The wrist of a robot arm pitches in this piece, at the end of the forearm. Origin on the pitch axis; z runs along it, and the elbow lies toward -y.
- Forearm: a 19 mm square tube, its centre line at z 47, ending at y -48.
- Two bearings in line: 30 × 42 × 7 at z 5.7 to 12.7, and 8 × 12 × 3.5 at z 36 to 39.5.
- Between them turn two pulleys, 44.6 across, from z 16 to 33.5. Their belts run toward -y, with inner faces at least 14 mm from the centre line.
- A read head, 18 wide, seats at z 21.25 from y -25 to -42, with screws at y -38.6, x ±5.5.
- A dome cover has a 3 mm peg at (-23.5, -32) and a 2.2 screw at (23.5, -32), on a face at z 12.7.
- A code disc, 60.6 across, turns in the read head's gap at z 13.5 to 15.
- The forearm's cover lies on a face at z 10, with a 2.9 screw at (0, -55).
- Three 2 mm leads enter the tube.
- A load of 1 kg held out sideways puts 75 N on the large bearing and 65 N on the small one.
- 100 a year.

The belts enclose the space between the bearings, so a frame round the outside would keep the endless belts from being slipped on. Instead, two cheeks are joined by a bridge 26 mm wide that stands inside both belt loops. The cheek of the large bearing is 8.2 mm thick, the other 5.5.

The piece is sintered in PA12 with the pitch axis upright. Both seats are then cut in one set-up, so that they are in line: 41.9 for the large bearing and 11.94 for the small one. A lip 1.2 mm thick keeps the large bearing from pulling out toward the wrist.

The tube's socket is 19.3 square and 32 mm deep, which gives 4 × 19 × 32 = 2,400 mm² for epoxy. An 11 mm hole in its end wall lets two leads in, and a slot the third.

The read head's seat leaves 7.5 mm of extra room, so the head can slide in past the code disc. The dome's peg has a 3.3 hole, and its screw a notch for the head. A post takes the forearm cover's screw.

The model, in CadQuery:

```python
"""Wrist body. Bonded on the forearm tube; a cheek on each side of the belts carries the differential. Its origin is on the pitch axis"""

import math
import cadquery as cq

FOREARM = 308
WALL = 2
PLAY = 0.3
LEAD_IN = 0.5
PRESS = 0.06  # interference of a bearing or spigot in or on nylon, whose seats are machined; each seat has one shoulder, and the two together hold the wrist both ways
LARGE_PRESS = 0.1  # of outer rings from 42 up; warm nylon grows away from them, so they are also bonded with wicking retaining compound
SMALL_PILOT, LARGE_PILOT = 1.7, 2.3  # for thread-forming screws 2.2 and 2.9
HUB_BEARING = (30, 42, 7)
SPINDLE_BEARING = (8, 12, 3.5)
FLOOR_BORE = 10.8
SLIT_SPACING = 5
PITCH_CODE = (115, round(SLIT_SPACING / 2 / math.tan(math.pi * 3.25 / 115), 1), 14.25)
HEAD_FRONT = -3
HEAD_BACK = 14
HEAD_WIDTH = 18
HEAD_LOW = -7
HEAD_HIGH = 4
HEAD_TRIM = 0.5
HEAD_PILOT = 7  # how far its screws reach in; their pilots go 1 deeper
HEAD_SCREWS = [(10.5, -5.5), (10.5, 5.5)]
FAR_BELT = 20.5
FORE_TUBE = 19
FORE_TUBE_PLANE = 47
FORE_TUBE_END = 260
FORE_SOCKET_BACK = 34.5
FORE_FAR = 8
FORE_NEAR = 62
FORE_END = 267
FORE_SCREWS = [(-6, 67), (0, 253)]
BALL_PLANE = 21
BALL_RIM = 12.7
BALL_PEG = (-23.5, -32)
BALL_SCREW = (23.5, -32)
CHEEK_FACE = 4.5
TRUNNION_SEAT = 5.7
NEAR_SEAT = 36
MIDDLE = [(0, 0)]


def mirrored(half):
    """A closed outline from its right half."""
    return half + [(-x, y) for x, y in half[::-1] if x]


def boss(d, low, high, at=MIDDLE):
    return cq.Workplane("XY", origin=(0, 0, low)).pushPoints(at).circle(d / 2).extrude(high - low)


def block(x0, x1, y0, y1, z0, z1):
    return cq.Workplane("XY", origin=(x0, y0, z0)).box(x1 - x0, y1 - y0, z1 - z0, centered=False)


def seat(d, floor, mouth):
    """A bore with a lead-in at its mouth, as a body to subtract."""
    way = math.copysign(LEAD_IN, mouth - floor)
    return (
        cq.Workplane("XZ")
        .polyline([(0, floor), (d / 2, floor), (d / 2, mouth - way), (d / 2 + LEAD_IN, mouth), (0, mouth)])
        .close()
        .revolve(360, (0, 0), (0, 1))
    )


half, start, end = FORE_TUBE / 2 + 3.5, 228 - FOREARM, FORE_END - WALL - 0.5 - FOREARM
post = FORE_SCREWS[1][1] - FOREARM
tube_end = FORE_TUBE_END - FOREARM

cheek = (
    cq.Workplane("XY", origin=(0, 0, CHEEK_FACE))
    .polyline(mirrored([(17, post + 6.5), (21, -39), (26.5, -35.5), (26.5, -28), (24, -2)]))
    .close()
    .extrude(BALL_RIM - CHEEK_FACE)
)

body = (
    block(-half, half, start, end, FORE_SOCKET_BACK, FORE_NEAR - WALL - 0.3)
    .union(block(-half, half, post - 6, post + 6, FORE_FAR + WALL, FORE_SOCKET_BACK))
    .union(block(-half, half, post, -31, PITCH_CODE[2] - HEAD_LOW, FORE_SOCKET_BACK))
    .union(block(-11, 11, post, 0, NEAR_SEAT, 41.5))
    .union(boss(22, NEAR_SEAT, 41.5))
    .union(boss(2 * (PITCH_CODE[1] + HEAD_FRONT) - 0.6, CHEEK_FACE, BALL_RIM))
    .union(cheek)
    .union(block(-15, 15, post, -36, FORE_FAR + WALL, FAR_BELT - 4.5))
    .union(block(-half, half, post, -36, FORE_FAR + WALL, FORE_SOCKET_BACK))
)

body = (
    body
    .cut(seat(HUB_BEARING[1] - LARGE_PRESS, TRUNNION_SEAT, BALL_RIM))  # its lip keeps the wrist from pulling out; the spindle's bearing holds it the other way
    .cut(boss(39, CHEEK_FACE, BALL_RIM))
    .cut(seat(SPINDLE_BEARING[1] - PRESS, NEAR_SEAT + SPINDLE_BEARING[2], NEAR_SEAT))
    .cut(boss(FLOOR_BORE, NEAR_SEAT, 42))
)

# the forearm tube's socket, with a lead-in at its mouth
width = FORE_TUBE + PLAY
socket = (
    cq.Workplane("XZ", origin=(0, tube_end, FORE_TUBE_PLANE))
    .rect(width, width)
    .workplane(offset=tube_end - start - LEAD_IN)
    .rect(width, width)
    .workplane(offset=LEAD_IN)
    .rect(width + 2 * LEAD_IN, width + 2 * LEAD_IN)
    .loft(ruled=True)
)
cables = cq.Workplane("XZ", origin=(0, end + 1, FORE_TUBE_PLANE)).circle(11 / 2).extrude(end + 1 - start)
body = body.cut(socket).cut(cables)  # for the cables

# room for the pitch encoder's read head, and the pilots of its screws
head_floor = PITCH_CODE[2] - HEAD_LOW
body = body.cut(
    block(
        -HEAD_WIDTH / 2 - PLAY, HEAD_WIDTH / 2 + PLAY,
        -PITCH_CODE[1] - HEAD_BACK - HEAD_TRIM - 7.5, -PITCH_CODE[1] - HEAD_FRONT + HEAD_TRIM,
        PITCH_CODE[2] - HEAD_HIGH - 6.5, head_floor,
    )
).cut(boss(SMALL_PILOT, head_floor, head_floor + HEAD_PILOT + 1, [(-y, -PITCH_CODE[1] - x) for x, y in HEAD_SCREWS]))

body = (
    body
    .cut(block(-2.5, 2.5, tube_end, end + 0.5, BALL_PLANE, FORE_TUBE_PLANE))  # for the lead of the pitch encoder
    .cut(boss(LARGE_PILOT, FORE_FAR, FORE_FAR + 11, [(0, post)]))
    .cut(boss(3 + PLAY, CHEEK_FACE, BALL_RIM, [BALL_PEG]))
    .cut(boss(2.4, CHEEK_FACE, BALL_RIM, [BALL_SCREW]))
    .cut(block(BALL_SCREW[0] - 2.3, 30, BALL_SCREW[1] - 2.3, BALL_SCREW[1] + 2.3, CHEEK_FACE, BALL_RIM - 3))
)

result = body
```
